On a tube bender, this handle swings on an 11.94 mm pin and drives a steel shoe that wipes the tube round a centre at (0, -78.5), measured from the pin with x along the tube and z = 0 at the front of the link behind. The shoe's flat back sits at y = -17.5 from x = -3 to 89, 21 mm thick about z = 11, held by a 5 mm spring pin at x = 15, which enters the shoe by 3.5 mm of its 20 mm length, and an M4 screw at x = 65 reaching 7.9 mm into the handle; the tube pushes back with 2.1 kN at x = 48. The pin's head runs at z = 21.5, the 27 x 9.5 mm link must stop the closed handle at its edge, x = 13.5, and the opened one by a spur along y = -8, and a 300 N pull near the end must do no harm, with a lever of at least 250 mm about the centre for a hand 60 mm from the tip.

A thick head and a long light arm suit a forging, so I use 6061-T6 aluminium, anodised. The tip is 334 mm from the pin, and a hand 60 mm short of it has a lever of 298 mm about the bending centre.

The arm tapers from about 30 mm to 19 mm. Ribs 14.5 mm high run along both edges with a 6.5 mm web between, which puts the metal where it resists the pull: 300 N at 224 mm gives 67 N m, or about 40 MPa where the arm leaves the head.

The head is milled to 21.5 mm, flat on both faces, so that it runs true between link and pin head, and a ramp leads down from it to the web. The shoe's seat is milled too, with a blind 5 mm hole 16.8 mm deep and an M4 thread 10.5 mm deep. One lug behind, 8 mm deep, does both stops: one side meets the link's edge when closed, and the side at y = -8 meets the spur when open.

The part in CadQuery (millimetres):

```python
"""Bending handle."""

import math
import cadquery as cq

TUBE_Z = 11
DRAFT = 3
EDGE_R = 1.5
CORNER_R = 3
STOCK, SEAT_STOCK, HEAD_STOCK = 1, 2.5, 3.8  # on faces that are milled
DOWEL_D = 5
DOWEL_L = 20
LINK_L = 78.5
LINK_W = 27
BORE_D = 12
HEAD_TOP, EYE_R, EYE_ARC, SHOE_Y = 21.5, 11.5, (75, 207), -17.5
HEAD_PARTING = HEAD_TOP / 2
HEEL_X, TOE_X, THROAT, THROAT_R, NECK_AT, NECK_R = -2.5, 87.5, (92.5, -9.5), 8, 30, 30
ARM = cq.Location((75, -0.5, 0), (0, 0, 1), 18.3)
ARM_L, ARM_TIP_W, ARM_TOP, ARM_TIP_R = 262, 19, 18, 6
RAMP, RAMP_SLOPE = cq.Location((30, 5.5, 0), (0, 0, 1), -17), 28
RIB_W, RIB_R, RECESS_Z, RECESS_R, RECESS_DRAFT = 4, 1, 14, 3.5, 15
LUG_Y, LUG_L, LUG_W, LUG_Z = -8, 16, 9.5, -8  # stop against the link's edge and its spur
SHOE_SCREW_X = 65
SHOE_SCREW_D = 4
SHOE_SCREW_CORE, SHOE_SCREW_THREAD, SHOE_SCREW_DRILLED = 3.3, 10.5, 12.5
HEEL_DOWEL_X, HEEL_DOWEL_PROUD, HEEL_DOWEL_ROOM = 15, 3.5, 0.3  # a spring pin in blind holes holds the heel


def on(place, x, y):
    return (place * cq.Location((x, y, 0))).toTuple()[0][:2]


def polar(r, angle):
    return r * math.cos(math.radians(angle)), r * math.sin(math.radians(angle))


def tan(angle):
    return math.tan(math.radians(angle))


def rounded(points, *corners):
    """A polygon with some corners, each given as (point, radius), rounded."""
    sketch = cq.Sketch().polygon([*points, points[0]])
    for (x, y), r in corners:
        sketch = sketch.vertices(cq.selectors.NearestToPointSelector((x, y, 0))).fillet(r).reset()
    return sketch


def level(part, z):
    """The edges that lie at that height, the longest last."""
    return (
        part.edges()
        .filter(lambda e: all(abs(e.positionAt(t).z - z) < 1e-4 for t in (0, 0.3, 1)))
        .sort(lambda e: e.Length())
    )


def drilled(x, d, depth):
    """A blind hole along +y into the shoe's seat, with the point of a 140 degree drill."""
    return (
        cq.Workplane("XY", origin=(x, SHOE_Y, TUBE_Z))
        .polyline([(0, 0), (d / 2, 0), (d / 2, depth), (0, depth + d / 2 / tan(70))])
        .close()
        .revolve(360, (0, 0, 0), (0, 1, 0))
    )


def bending_handle_forging():
    half = (EYE_ARC[1] - EYE_ARC[0]) / 2
    eye = polar(EYE_R / math.cos(math.radians(half)), EYE_ARC[0] + half)
    neck = on(cq.Location((*polar(EYE_R, EYE_ARC[0]), 0), (0, 0, 1), EYE_ARC[0] - 90), NECK_AT, 0)
    seat = [(HEEL_X + (HEAD_STOCK - SEAT_STOCK) * tan(EYE_ARC[1]), SHOE_Y - HEAD_STOCK), (TOE_X, SHOE_Y - HEAD_STOCK)]
    tip = [on(ARM, ARM_L, way * ARM_TIP_W / 2) for way in (-1, 1)]

    # all that lies above the ribs and the web, as far as the ramp
    back = (2 * THROAT[0] - tip[0][0], 2 * THROAT[1] - tip[0][1])
    inside = cq.Wire.makePolygon([cq.Vector(*p) for p in (back, *tip, neck)], close=True).offset2D(-RIB_W)[0]
    plan = (
        cq.Sketch()
        .face(inside)
        .push([ARM * cq.Location((-ARM_L, 0, 0))])
        .rect(2 * ARM_L, ARM_L, mode="s")
        .reset()
        .vertices()
        .fillet(RECESS_R)
        .reset()
    )
    relief = (
        cq.Workplane("XY", origin=(0, 0, ARM_TOP))
        .placeSketch(plan)
        .extrude(RECESS_Z - ARM_TOP, taper=RECESS_DRAFT)
        .union(
            cq.Workplane(cq.Plane(ARM * cq.Location((0, 0, ARM_TOP))))
            .box(3 * ARM_L, ARM_L, HEAD_TOP, centered=(True, True, False))
        )
    )
    relief = level(relief, ARM_TOP).filter(lambda e: e.Length() < ARM_L - RIB_W).fillet(RIB_R)
    relief = level(relief, RECESS_Z).fillet(EDGE_R)
    slant = RAMP * cq.Location((0, 0, HEAD_TOP)) * cq.Location((0, 0, 0), (1, 0, 0), -RAMP_SLOPE)
    relief = relief.intersect(
        cq.Workplane(cq.Plane(slant)).box(4 * ARM_L, 4 * ARM_L, ARM_L, centered=(True, True, False))
    )

    lug = (
        cq.Workplane("XY", origin=(LINK_W / 2 + LUG_L / 2, LUG_Y + (SEAT_STOCK - LUG_W) / 2, STOCK))
        .placeSketch(cq.Sketch().rect(LUG_L + 2 * SEAT_STOCK, LUG_W + SEAT_STOCK).vertices().fillet(CORNER_R).reset())
        .extrude(LUG_Z - STOCK, taper=DRAFT)
    )
    lug = level(lug, LUG_Z).fillet(EDGE_R)

    plan = rounded(
        [*seat, THROAT, *tip, neck, eye],
        (eye, EYE_R),
        (neck, NECK_R),
        (THROAT, THROAT_R),
        *((p, ARM_TIP_R) for p in tip),
        *((p, CORNER_R) for p in seat),
    )
    slope = [(-STOCK / tan(RAMP_SLOPE), HEAD_TOP + STOCK), ((HEAD_TOP - ARM_TOP) / tan(RAMP_SLOPE), ARM_TOP)]
    ramp = rounded(
        [(-RIB_W, 2 * HEAD_TOP), (-RIB_W, HEAD_TOP + STOCK), *slope, (ARM_L, ARM_TOP), (ARM_L, 2 * HEAD_TOP)],
        *((p, CORNER_R) for p in slope),
    )
    forging = (
        cq.Workplane("XY", origin=(0, 0, HEAD_PARTING))
        .placeSketch(plan)
        .extrude(HEAD_TOP + STOCK - HEAD_PARTING, taper=DRAFT)
        .cut(
            cq.Workplane(cq.Plane(RAMP * cq.Location(cq.Plane.YZ())))
            .placeSketch(ramp)
            .extrude(2 * ARM_L, both=True)
        )
    )
    forging = level(forging, ARM_TOP).last().fillet(EDGE_R)
    forging = forging.cut(relief).mirror("XY", (0, 0, HEAD_PARTING), union=True).union(lug)
    lug_root = cq.selectors.BoxSelector(
        (LINK_W / 2 - SEAT_STOCK, LUG_Y - LUG_W, -STOCK - 0.1),
        (LINK_W / 2 + LUG_L + SEAT_STOCK, LUG_Y + SEAT_STOCK, -STOCK + 0.1),
        boundingbox=True,
    )
    return forging.edges(lug_root).fillet(EDGE_R)


HEEL_DOWEL_DRILLED = DOWEL_L - HEEL_DOWEL_PROUD + HEEL_DOWEL_ROOM

# the link's track round the lug
track = (
    cq.Workplane("XY")
    .rect(4 * LINK_L, LINK_L)
    .extrude(LUG_Z)
    .cut(
        cq.Workplane("XY", origin=(LINK_W / 2 + LUG_L / 2, LUG_Y - LINK_L / 2, 0))
        .rect(LUG_L, LINK_L)
        .extrude(LUG_Z)
    )
)

handle = (
    bending_handle_forging()
    # seat of the shoe
    .cut(cq.Workplane("XZ", origin=(0, SHOE_Y, 0)).rect(4 * LINK_L, 4 * LINK_L).extrude(LINK_L))
    .cut(track)
    # the pin's head runs on this face
    .cut(cq.Workplane("XY", origin=(0, 0, HEAD_TOP)).rect(4 * LINK_L, 4 * LINK_L).extrude(LINK_L))
    .cut(cq.Workplane("XY").circle(BORE_D / 2).extrude(2 * HEAD_TOP, both=True))
    .cut(drilled(HEEL_DOWEL_X, DOWEL_D, HEEL_DOWEL_DRILLED))
    .cut(drilled(SHOE_SCREW_X, SHOE_SCREW_CORE, SHOE_SCREW_DRILLED))
    .cut(
        cq.Workplane("XZ", origin=(SHOE_SCREW_X, SHOE_Y, TUBE_Z))
        .circle(SHOE_SCREW_D / 2)
        .extrude(-SHOE_SCREW_THREAD)
    )
)

result = handle
```
